The granule hopper on our drone needs a lid that one gloved hand can take off. It must keep rain and rotor wash out. Build rate: 20,000 a year.

Work from the hopper's flat top as z = 0, x aft. The flat has its corners at (124, ±95), (89, ±148), (-113, ±148) and (-204, ±65). The mouth's corners are (82, ±83), (66, ±106), (-97, ±106) and (-162, ±47), with 20 mm radii and a lip 2.7 mm high. Two quarter-turn studs, 6 mm thick with a 3 mm cross pin 22 mm long, pass through the lid at (-178, 0) and (98, 0) into slots in the hopper. The slots are 25 mm long in y and 8 mm wide, with the same lip as the mouth, and the hopper's top is 2.5 mm thick. Each stud has a flat head 32 mm across, 10 mm above the top of its pin, which presses on a foam ring 32 x 24 x 3 mm. A foam gasket, 4.5 mm thick and 11 mm wide, goes between lid and hopper and should be squeezed by a third.

A third off 4.5 mm of foam leaves 3 mm, so the lid's underside has to sit at z = 3, just over the mouth's lip. With only two studs to pull it down, the lid must be stiff round its edge or the gasket will gape between them.

So the edge is a hollow channel 20 mm high with walls of about 2.5 mm, round a 2.5 mm panel. Three ribs, 6.5 mm high, stiffen the panel. ASA stands the sun, and the shape draws straight from an injection mould.

The lid measures 348 x 316 mm, a little over the hopper's flat, so rain drips off outside the gasket. A spigot 9 mm deep enters the mouth with 0.6 mm of clearance and centres the lid before the studs turn. Keyholes let the studs' cross pins through; they lie inside the gasket's line, so each stud needs its own seal. The sunk panel drains outside the gasket; the little rainwater that it keeps when the craft leans has to be tipped off before filling.

The studs' heads can't bear on their foam rings alone. Of the 10 mm between head and pin, lid and hopper take 2.5 mm each, which leaves 5 mm for ring and gasket. The gasket has some 16 times the area of the two rings, so the rings would give way first: they would be down to 0.5 mm before the gasket was squeezed at all. So each keyhole has two ribs along it, 2 mm high, 1.8 mm thick and 16 mm long, 6 mm to either side of its middle. The heads stop on the ribs with the gasket at 3 mm and the rings at 2 mm.

If the keyholes ran the same way as the hopper's slots, a stud that is turned free of the hopper would be loose in the lid too, and drop out when the lid is tipped. So keyholes and ribs are turned by 30 degrees, which keeps the studs in the lid. The keyholes reach 7 mm toward the lid's edge, and the gasket begins at 8 mm; at 45 degrees they would reach 9 mm.

Without drains the panel would hold 1.4 litres. Once the studs are turned free, any water deeper than their 3 mm rings would run down the keyholes into the hopper before the lid could be tipped. So the wall between panel and channel has four notches through its foot, 10 mm wide and 8 mm high from the lid's underside: two at each end of the lid, 40 mm to either side of its middle. Whichever way the craft leans, one of them lies lower than both keyholes. They drain the panel through the open channel, outside the gasket, and draw with the mould's lower half. They reach 0.5 mm over the gasket's outer edge, to cut through the round at the foot of the wall, and so leave only 0.3 mm of water on a level lid.

The model, in FreeCAD:

```python
"""Hopper lid. Here z = 0 is its underside, 3 mm above the hopper's flat top."""

import math
import FreeCAD as App
import Part
from FreeCAD import Vector


def tan(a):
    return math.tan(math.radians(a))


Z = Vector(0, 0, 1)
ROOT_R = 1.2  # in the inside corners of mouldings, about half a wall
LID_PLAN = [(134, 99), (94, 158), (-117, 158), (-214, 70)]
LID_H = 20
LID_SPIGOT = 9
CATCH_X = (-178, 98)
CATCH_D = 6
CATCH_PIN = 22


def both_sides(half):
    """A counter-clockwise outline from its half on +y."""
    return [*half, *((x, -y) for x, y in half[::-1])]


def oblong(x0, x1, y0, y1):
    return [(x0, y0), (x1, y0), (x1, y1), (x0, y1)]


def outline(corners, z, radius=0, inset=0):
    """A wire at z round a convex, counter-clockwise polygon with round corners, moved in by inset."""
    points = [Vector(x, y, z) for x, y in corners]
    r = radius - inset
    moved = []
    arcs = []
    for a, b, c in zip(points[-1:] + points, points, points[1:] + points[:1]):
        p, q = (b - a).normalize(), (c - b).normalize()
        inward = Z.cross(p + q) * (1 / (1 + p.dot(q)))
        at = b + inward * inset
        moved.append(at)
        if radius:
            reach = r * p.cross(q).z / (1 + p.dot(q))
            middle = at + inward * (r - r / inward.Length)
            arcs.append((at - p * reach, middle, at + q * reach))
    if not radius:
        return Part.makePolygon(moved + moved[:1])
    edges = []
    for arc, following in zip(arcs, arcs[1:] + arcs[:1]):
        edges.append(Part.Arc(*arc).toShape())
        edges.append(Part.LineSegment(arc[2], following[0]).toShape())
    return Part.Wire(edges)


def prism(corners, z0, z1, draft=0, radius=0, inset=0):
    """An outline drawn from z0 to z1, narrowing by its draft."""
    ends = [outline(corners, z, radius, inset + abs(z - z0) * tan(draft)) for z in (z0, z1)]
    return Part.makeLoft(ends, True, True)


def edges_at(solid, z):
    return [edge for edge in solid.Edges if abs(edge.CenterOfMass.z - z) < 0.001]


def rounded(solid, z, radius):
    """A prism with the edges of its end at z rounded."""
    return solid.makeFillet(radius, edges_at(solid, z))


def add_rooted(solid, feature, z, radius):
    """Adds a feature and rounds the inside corners in which it meets the floor at z, always in the same order."""
    feet = [edge.CenterOfMass for edge in edges_at(feature, z)]
    solid = solid.fuse(feature)
    roots = [
        edge for edge in edges_at(solid, z)
        if any(edge.CenterOfMass.distanceToPoint(foot) < 0.01 for foot in feet)
    ]
    roots.sort(key=lambda edge: (edge.CenterOfMass.y, edge.CenterOfMass.x))
    return solid.makeFillet(radius, roots)


MOUTH_INSET = 52
MOUTH_CORNER = 20
LID_CORNER = 50

plan = both_sides(LID_PLAN)
lid = rounded(prism(plan, 0, LID_H, 3, LID_CORNER), LID_H, 4)
lid = lid.cut(rounded(prism(plan, 2.5, LID_H, -3, LID_CORNER, 17), 2.5, ROOT_R))
channel = prism(plan, 0, LID_H - 2.5, 3, LID_CORNER, 2.5).cut(prism(plan, 0, LID_H, -3, LID_CORNER, 14.6))
lid = lid.cut(rounded(channel, LID_H - 2.5, ROOT_R))

for y in (-70, 0, 70):  # stiffening ribs
    rib = prism(oblong(-125, 45, y - 0.9, y + 0.9), 2.5, 9, 1)
    lid = add_rooted(lid, rib, 2.5, ROOT_R / 2)

# spigot in the mouth
corner = MOUTH_INSET + MOUTH_CORNER
spigot = prism(plan, 0, -LID_SPIGOT, 0.6, corner, MOUTH_INSET + 0.6).cut(
    prism(plan, 0, -LID_SPIGOT, -0.6, corner, MOUTH_INSET + 2.2)
)
lid = add_rooted(lid, spigot, 0, ROOT_R / 2)

# turned from the hopper's slots, to keep the studs in the lid
keyholes = [App.Placement(Vector(x, 0, 0), App.Rotation(Z, 30)) for x in CATCH_X]
for keyhole in keyholes:
    for x in (-6, 6):  # ribs on which the stud's head stops
        rib = prism(oblong(x - 0.9, x + 0.9, -8, 8), 2.5, 4.5, 1)
        rib.Placement = keyhole
        lid = add_rooted(lid, rib, 2.5, ROOT_R / 2)

for keyhole in keyholes:
    bore = Part.makeCylinder((CATCH_D + 0.3) / 2, 2.5)
    slot = Part.makeBox(3.2, CATCH_PIN + 0.6, 2.5, Vector(-1.6, -CATCH_PIN / 2 - 0.3, 0))
    opening = bore.fuse(slot).removeSplitter()
    lid = lid.cut(opening.transformed(keyhole.toMatrix()))

for x in (-202, 116.5):  # notches that drain the panel into the channel
    for y in (-40, 40):
        lid = lid.cut(prism(oblong(x, x + 5.5, y - 5, y + 5), 0, 8, 3))

result = lid
Part.show(result)
```
